Four identical male contacts sit in a nylon plug on a motorcycle harness. Each is pushed in from behind with its lead attached, and has to stay there.

Distances from the plug's mouth:
- Mating contact: 2.8 x 0.5 mm flat tab to DIN 46244, tip at 3.5 mm, free to 11 mm.
- Slot 3.8 x 0.7 mm from 11 to 23 mm. From 11 to 21.5 mm it is relieved in its middle, 2.3 mm wide and 3 mm high; the solid web left is 21.5 to 23 mm.
- Behind the web, a chamber about 4.85 mm wide, open at 30 mm. It starts as a funnel, 0.7 mm high at 23 mm and 4 mm high from 24.5 mm on.
- Lead: 0.75 mm² stranded copper.
- Pull on the lead: 40 N.
- Push from the mating half must also be resisted.
- 80,000 a year.

The web is the only thing to hold on to, so the pin traps it from both sides: a spring lance in front, two stops behind. All of it is one stamping in 0.5 mm C260 brass, tinned, so the blade has its standard thickness without folding.

The lance is 9 mm long and 1.8 mm wide, cut free by 0.4 mm slits and set 3.3° out of the plane. It flattens to about 0.4% strain in the slot, then springs out 0.5 mm past the web. With the pin at the worst side of its slot 0.32 mm still catches, on 0.57 mm² of nylon. Dry, that bears 80 MPa, or 46 N; with the moisture it takes up in use, only about 45 MPa, or 26 N, which is 14 N short of the pull. Before the pins are made, the plug must change to nylon with 30% glass, good for about 100 MPa when moist: an estimated 57 N, still to be tested. The lance itself buckles near 63 N.

The stops are 4.7 mm wide against the 3.8 mm slot. The blade's nose narrows over 1 mm and is bevelled. The crimp, drawn closed at 2.7 x 1.4 mm, squeezes the strand to 0.65 mm² and ends inside the chamber.

CAD program (FreeCAD, mm):

```python
"""Plug pin. x runs back from the blade's tip, which lies 3.5 mm inside the plug's mouth; the lance springs out toward -z."""

import FreeCAD as App
import Part
from FreeCAD import Vector

EYE_CRIMP = (1.3, 0.2, 0.6)  # floor, inside radius of the 180 degree bend, straight
PIN_T, BLADE_W, BLADE_L, BLADE_NOSE, BLADE_BEVEL = 0.5, 2.8, 7.5, (1, 0.5), 0.12  # flat tab 2.8 x 0.5 to DIN 46244, for the 2.8 (110) series
PIN_W, PIN_NECK_W, STOP_X, STOP_W = 3.6, 1.2, (19.6, 21), 4.7
PIN_BARREL = (PIN_T, *EYE_CRIMP, 22.5, 26)  # thickness, the crimp as closed on its lead, from x, to x
LANCE_X, LANCE_W, LANCE_L, LANCE_RISE, LANCE_SLIT = 8.8, 1.8, 9, 3.3, 0.4


def prism(points, direction):
    return Part.Face(Part.makePolygon(points + points[:1])).extrude(direction)


def folded(t, floor, radius, straight, start, end):
    """A length of strip, folded alike on both sides of its floor."""
    bend_y, bend_z = floor / 2, t + radius
    top = 2 * bend_z

    def line(*ends):
        return Part.makePolygon([Vector(start, y, z) for y, z in ends]).Edges

    def arc(*points):
        return Part.Arc(*(Vector(start, y, z) for y, z in points)).toShape()

    profile = Part.Wire([
        *line((0, 0), (bend_y, 0)),
        arc((bend_y, 0), (bend_y + radius + t, bend_z), (bend_y, top)),
        *line((bend_y, top), (bend_y - straight, top), (bend_y - straight, top - t), (bend_y, top - t)),
        arc((bend_y, top - t), (bend_y + radius, bend_z), (bend_y, t)),
        *line((bend_y, t), (0, t), (0, 0)),
    ])
    half = Part.Face(profile).extrude(Vector(end - start, 0, 0))
    return half.fuse(half.mirror(Vector(0, 0, 0), Vector(0, 1, 0)))


def pin_flat():
    (nose, taper), start = BLADE_NOSE, PIN_BARREL[-2]
    edge = [(0, BLADE_W / 2 - taper), (nose, BLADE_W / 2), (BLADE_L, BLADE_W / 2), (BLADE_L + nose, PIN_W / 2), (STOP_X[0], PIN_W / 2),
            *((x, STOP_W / 2) for x in STOP_X), (start - PIN_T, PIN_NECK_W / 2), (start, PIN_NECK_W / 2)]
    outline = [(x, -y) for x, y in edge] + edge[::-1]
    return prism([Vector(x, y, 0) for x, y in outline], Vector(0, 0, PIN_T))


bevels = [
    prism([Vector(x, -BLADE_W, z) for x, z in corners], Vector(0, 2 * BLADE_W, 0))
    for corners in (
        [(0, 0), (BLADE_NOSE[0], 0), (0, BLADE_BEVEL)],
        [(0, PIN_T), (0, PIN_T - BLADE_BEVEL), (BLADE_NOSE[0], PIN_T)],
    )
]

window = Part.makeBox(
    LANCE_L + 2 * LANCE_SLIT, LANCE_W + 2 * LANCE_SLIT, PIN_T,
    Vector(LANCE_X - LANCE_SLIT, -LANCE_W / 2 - LANCE_SLIT, 0),
)
lance_root = Part.makeBox(LANCE_SLIT, LANCE_W, PIN_T, Vector(LANCE_X - LANCE_SLIT, -LANCE_W / 2, 0))
lance = Part.makeBox(LANCE_L, LANCE_W, PIN_T, Vector(0, -LANCE_W / 2, -PIN_T))
lance.rotate(Vector(0, 0, 0), Vector(0, 1, 0), LANCE_RISE)
lance.translate(Vector(LANCE_X, 0, PIN_T))

result = (
    pin_flat()
    .fuse(folded(*PIN_BARREL))
    .cut(bevels)
    .cut(window)
    .fuse(lance_root)
    .fuse(lance)
    .removeSplitter()
)
Part.show(result)
```
